- Keeps a rigid hip plate and its screws off the side of the wearer's pelvis.
- It lies on a flat cloth wing inside the plate. From the hip axis (x backward, z up), the wing has a 42 mm opening at 0, 0 over a group of flush screws.
- Two M4 button-head screws, each on a 12 x 1 mm washer, stand out of the cloth at x 4, z 36 and at x 10, z -32. The heads are 2.2 mm high.
- The frame's width goes in 28 mm steps, so the plate may sit up to 7 mm a side off the hip.
- Belts press it on all day, with sweat. It must come off for cleaning.
- Eight a year, one for each hip.

The screw heads set the thickness: washer and head stand 3.2 mm high, and foam 10 mm thick leaves 6.8 mm over them. That also gives some yield for a frame that is a little too narrow; the belts take up the rest.

I cut it from sheet as a 54 x 112 mm slot shape, with full round ends that leave no corner to dig in. Its middle sits 36 mm above the hip axis, so it surrounds the upper screw and covers most of the wing's opening. The upper screw gets a 13 mm hole, 0.5 mm clear all round its washer, and the pad lies flat. The lower screw's washer stays outside, about 7.5 mm beyond the edge. The same piece fits either hip. Hook-and-loop tape, glued to the pad and to the cloth, holds it, and it peels off for cleaning.

The part in CadQuery (millimetres):

```python
"""Hip pad, drawn from its own middle, which lies at HIP_PAD_AT from the hip axis (x backward, y up)."""

import cadquery as cq

EDGE = 0.5                          # clear all round the screw's washer
WING_SCREWS = [(10, -32), (4, 36)]
WING_WASHER = (4.3, 12, 1)
PAD_T = 10
HIP_PAD = (54, 112)
HIP_PAD_AT = (-1, 36)

pad = (
    cq.Workplane("XY")
    .slot2D(HIP_PAD[1], HIP_PAD[0], 90)
    .moveTo(WING_SCREWS[1][0] - HIP_PAD_AT[0], WING_SCREWS[1][1] - HIP_PAD_AT[1])
    .circle(WING_WASHER[1] / 2 + EDGE)
    .extrude(PAD_T)
)

result = pad
```
